- Two in each motor, 6,000 a year: one under the power connector, one under the signal connector.
- Seals the connector's flange, which is 38 mm square and only 2.2 mm thick, to a milled aluminium face.
- Four M3 screws on a 29.4 mm square, with sealing heads; the connector's body, 28 mm across, passes through the middle.
- Signal side: a flat pad, 42 mm wide, with a 29 mm hole.
- Power side: the top of a box, about 39.5 mm square outside and open to 34.6 mm square inside, except for bosses at the screws.
- One part must serve both places.
- Oil mist and coolant splash, up to 90 °C.

The power side decides this gasket. Between the screw bosses the flange overlaps the rim of the box by only 19 - 17.3 = 1.7 mm, and the thin flange is held at its corners alone, so it can bow between them. A thin hard sheet would leak there. I take nitrile 1.5 mm thick, squeezed by a fifth to 1.2 mm: that is 0.3 mm of give to follow the flange.

The outside is 40 mm square, 1 mm beyond the flange on every side, so a slightly shifted gasket still fills the whole narrow band. The corners are rounded by 4 mm, close to those of the flange.

The 29 mm hole matches the pad on the signal side and clears the connector's body by 0.5 mm. Four 3.4 mm holes locate it on the screws. It is symmetrical, so it cannot be fitted wrongly, and one steel-rule die cuts all of them.

The part in CadQuery (millimetres):

```python
"""Receptacle gasket."""

import cadquery as cq

CLEARANCE = {3: 3.4, 4: 4.5, 5: 5.5, 6: 6.6}
SHELL_HOLES = 29.4
PANEL_HOLE_D = 29
SCREW_SQUARE = [(sx * SHELL_HOLES / 2, sy * SHELL_HOLES / 2) for sx in (1, -1) for sy in (1, -1)]
THICK_GASKET = 1.5
SHELL_GASKET_W = 40

gasket = (
    cq.Workplane("XY")
    .box(SHELL_GASKET_W, SHELL_GASKET_W, THICK_GASKET, centered=(True, True, False))
    .edges("|Z")
    .fillet(4)
    .cut(cq.Workplane("XY").circle(PANEL_HOLE_D / 2).extrude(THICK_GASKET))
    .cut(cq.Workplane("XY").pushPoints(SCREW_SQUARE).circle(CLEARANCE[3] / 2).extrude(THICK_GASKET))
)

result = gasket
```
